- Diffuser for a blue signal light in the curved nose of a robot; it should glow evenly and sit flush.
- Datum: the nose's vertical axis.
- Panel: outside radius 233.5 mm, 3 mm thick, leaning 1°. Its round-ended opening is cut straight fore and aft, 120 wide seen from the front, with its middle 108 mm to one side. It flares slightly toward the front, where it is 10.3 high near its ends and 10.6 in the middle.
- A mirrored opening lies on the other side; one part number should serve both.
- LED tape, 1 W, faces outward at radius 225.5, from 13.5° to 43.5° off straight ahead.
- Knocks from parcels and trolleys must not push it in or knock it out.
- Each robot takes two, so 1,000 a year.

Opal polycarbonate spreads the light and survives knocks, and a curved, flanged shape in these numbers is best injection moulded.

The plug fills the panel's 3 mm. Behind it a flange 1.4 mm thick reaches 2.2 to 2.5 mm past the opening and is bonded to the panel's back, so the bar cannot come out forward. Against a push inward the bond alone holds it. The flange leaves about 3.5 mm to the LEDs for their light to spread. The opening spans 12° to 46°, so with the tape at 13.5° to 43.5° about 7 mm of the bar at its inner end and 10 mm at its outer end would have no LEDs behind them and stay dim. The designer of the tape's carrier is therefore asked to run both from 12° to 46°, which takes about 16 mm more tape for each bar. The carrier's straight back, which clears a castor's pillar, would thin it to under 1 mm at 46°; near both ends the back should follow the curve instead, 3 mm behind the tape. LEDs then lie behind the whole bar.

The sides run fore and aft like the opening, so the bar slides straight in. They taper slightly toward the front, which frees it from the mould. As the opening flares the other way, the gap round the bar's face is 0.3 to 0.7 mm, widest above and below its middle. Front and back are true cylinders without the panel's 1° lean. That makes the bar symmetrical top to bottom, and turned over it fits the other side. Over its 10 mm height the lost lean is under 0.2 mm. Over the flange's 15 mm it is 0.26 mm, a wedge-shaped gap that the adhesive must fill.

The part in FreeCAD (millimetres):

```python
"""Light bar."""

import FreeCAD as App
import Part
from FreeCAD import Vector
from math import cos, radians, sin, tan

WALL = 3  # the panel's thickness
DRAFT = 1  # degrees by which the panel leans
BASE_R = 235
SKIRT_Z = 18
BAR_Y, BAR_L, BAR_H, BAR_Z = 108, 120, 10, 103  # light bars
BAR_MID, BAR_X = 28.5, (184, 210)  # the angle of its middle, and the chords that it lies between
BAR_DRAFT = 0.4  # from one chord to the other
BAR_FLANGE = (1.4, 2.5)  # thickness and width
LEAN = tan(radians(DRAFT))


def polar(r, angle):
    return r * cos(radians(angle)), r * sin(radians(angle))


def base_radius(z, inset=0):
    return BASE_R - inset - (z - SKIRT_Z) * LEAN


def slot(x, length, height):
    """An upright slot outline, centred on the chord at x and square to the bar's middle angle."""
    along = Vector(*polar(1, BAR_MID + 90), 0)
    r = height / 2
    h = length / 2 - r

    def point(u, z):
        return Vector(x, BAR_Y, z) + along * u

    return Part.Wire([
        Part.LineSegment(point(-h, -r), point(h, -r)).toShape(),
        Part.Arc(point(h, -r), point(h + r, 0), point(h, r)).toShape(),
        Part.LineSegment(point(h, r), point(-h, r)).toShape(),
        Part.Arc(point(-h, r), point(-h - r, 0), point(-h, -r)).toShape(),
    ])


def bar_plug(grow, draft):
    """The outline of a light bar about z = 0, drawn along x between two chords of the panel; it grows outward by the draft."""
    sections = []
    for x, size in ((BAR_X[0], grow - draft / 2), (BAR_X[1], grow + draft / 2)):
        sections.append(slot(x, (BAR_L + 2 * size) / cos(radians(BAR_MID)), BAR_H + 2 * size))
    return Part.makeLoft(sections, True, False)


def bar_radius(inset):
    return base_radius(BAR_Z + BAR_H / 2 + 2.5, inset)


def bar_layer(outer, inner, grow):
    """A layer of the light bar between two insets from the panel's face, drafted along x."""
    base = Vector(0, 0, -BAR_H)
    wall = Part.makeCylinder(bar_radius(outer), 2 * BAR_H, base).cut(
        Part.makeCylinder(bar_radius(inner), 2 * BAR_H, base))
    return bar_plug(grow, -BAR_DRAFT).common(wall)


bar = bar_layer(0, WALL, -0.25)
bar = bar.fuse(bar_layer(WALL, WALL + BAR_FLANGE[0], BAR_FLANGE[1]))  # its flange is bonded behind the panel

result = bar.removeSplitter()
Part.show(result)
```
